A motor pinion drives two equal gears in a robot reducer, one on each crankshaft. Design that gear.

- Pinion: 16 teeth, module 1, 20 degrees, shift +0.276, tip 18, root 13.9, teeth thinned by 0.02 mm. Its axis is 27.5 mm from the gear's.
- The gear turns once for 2.25 turns of the pinion. Backlash in the mesh: 0.05 mm.
- Shaft: involute spline, module 1, 10 teeth, 20 degrees, shift +0.8, tip 11, root 9.1, teeth thinned by 0.405 mm. Gears and shafts are sorted into pairs for a push fit. Two circlips leave 6 mm between them.
- Both gears must accept the pinion at once, with their cranks in phase: 0.015 degrees between spline and teeth.
- Room: a round pocket of 45 mm.
- Torque: 2.8 N m with losses at 600 rpm, 10.4 N m in an emergency stop.
- Greased for life; 100,000 a year.

The ratio fixes 16 × 2.25 = 36 teeth. Unshifted, the two wheels would stand 26 mm apart, so the teeth are moved out by 1.5 modules to reach 27.5 mm with a module 1 hob. Root and tip come to 36.5 and 40.6 mm, with 0.25 mm of clearance at both roots. Thinning the teeth by 0.03 mm completes the 0.05 mm of backlash.

An emergency stop puts about 10.4/0.019 = 550 N on the teeth. Carburised 16MnCr5 gives them a hard skin over a tough core. The blank is turned from bar, the spline broached and the teeth hobbed with stock for grinding. After hardening the teeth are ground, with the gear pushed tight onto a slightly tapered splined arbor: 0.015 degrees is only 0.005 mm at the teeth, and hardening can move them by more. At the spline it is 0.0013 mm, so the arbor may leave no play.

A blind 3 mm hole in the underside, 13 mm from the centre and in line with a tooth and a spline groove, clocks the blank on the broach, the hob arbor and the grinding arbor. It only picks the groove; each arbor's own spline sets the angle. At assembly both gears go on with their holes the same way, because one groove further is 36 degrees, or 3.6 teeth, and the pinion would not enter.  

The gear is a plain 6 mm disc that fills the space between the circlips.

The part in CadQuery (millimetres):

```python
"""Spur gear."""

import math
import cadquery as cq

SMALL_EDGE = 0.3
DRILL_POINT = 140
SPLINE_MODULE, SPLINE_TEETH, SPLINE_SHIFT, SPLINE_D = 1, 10, 0.8, 11
SPLINE_THIN = 0.4  # narrows the broached grooves to suit the shaft's thinned teeth
GEAR_TEETH, GEAR_W, GEAR_EDGE, GEAR_BACKLASH = 36, 6, 0.2, 0.03
GEAR_MODULE, GEAR_SHIFT, GEAR_D = 1, 1.5, 40.6
TIMING_D, TIMING_R, TIMING_DEPTH = 3, 13, 3  # a blind hole in the underside clocks the gear on broach, hob arbor, grinding arbor and assembly tray
PRESSURE_ANGLE = 20
GEAR_ROOT = GEAR_MODULE * (GEAR_TEETH - 2.5 + 2 * GEAR_SHIFT)


def polar(radius, degrees):
    return radius * math.cos(math.radians(degrees)), radius * math.sin(math.radians(degrees))


def flank(module, teeth, shift, tip_d, root_d, thinning):
    """(radius, half the tooth's angle) along an involute flank, from root to tip."""
    alpha = math.radians(PRESSURE_ANGLE)
    base = module * teeth / 2 * math.cos(alpha)
    half = (math.pi / 2 + 2 * shift * math.tan(alpha) - thinning / module) / teeth + math.tan(alpha) - alpha
    first, last = (math.sqrt((d / 2 / base) ** 2 - 1) for d in (root_d, tip_d))
    rolls = [first + (last - first) * math.sqrt(k / 4) for k in range(5)]
    return [(base * math.hypot(1, roll), math.degrees(half - roll + math.atan(roll))) for roll in rolls]


def toothed(teeth, side):
    """The outline of a wheel whose teeth have that flank; one tooth points along +x."""
    (root, foot), (tip, land), pitch = side[0], side[-1], 360 / teeth
    outline = cq.Workplane("XY")
    for k in range(teeth):
        middle = k * pitch
        outline = (
            outline.spline([polar(r, middle - a) for r, a in side])
            .threePointArc(polar(tip, middle), polar(tip, middle + land))
            .spline([polar(r, middle + a) for r, a in reversed(side)])
            .threePointArc(polar(root, middle + pitch / 2), polar(root, middle + pitch - foot))
        )
    return outline.close()


SPLINE_ROOT = SPLINE_MODULE * (SPLINE_TEETH - 2.5 + 2 * SPLINE_SHIFT)
GEAR_BORE = SPLINE_ROOT + 0.6  # the tips of the inner spline clear the shaft's root fillets
SOCKET_FLANK = flank(SPLINE_MODULE, SPLINE_TEETH, SPLINE_SHIFT, SPLINE_D + 0.2, GEAR_BORE, SPLINE_THIN)
GEAR_FLANK = flank(GEAR_MODULE, GEAR_TEETH, GEAR_SHIFT, GEAR_D + 0.1, GEAR_ROOT, GEAR_BACKLASH)

teeth = toothed(GEAR_TEETH, GEAR_FLANK).extrude(GEAR_W)
socket = toothed(SPLINE_TEETH, SOCKET_FLANK).extrude(GEAR_W)

# a blind hole with a countersunk mouth and the drill's point
timing_hole = (
    cq.Workplane("XZ", origin=(TIMING_R, 0, 0))
    .polyline([
        (0, 0),
        (TIMING_D / 2 + SMALL_EDGE, 0),
        (TIMING_D / 2, SMALL_EDGE),
        (TIMING_D / 2, TIMING_DEPTH),
        (0, TIMING_DEPTH + TIMING_D / 2 / math.tan(math.radians(DRILL_POINT / 2))),
    ])
    .close()
    .revolve(360, (0, 0, 0), (0, 1, 0))
)

gear = (
    cq.Workplane("XY")
    .circle(GEAR_D / 2)
    .circle(GEAR_BORE / 2)
    .extrude(GEAR_W)
    .edges(cq.selectors.RadiusNthSelector(-1))
    .chamfer(GEAR_EDGE)
    .edges(cq.selectors.RadiusNthSelector(0))
    .chamfer(SMALL_EDGE)
    .intersect(teeth)
    .cut(socket)  # a spline groove is in line with a tooth, and with the timing hole
    .cut(timing_hole)
)

result = gear
```
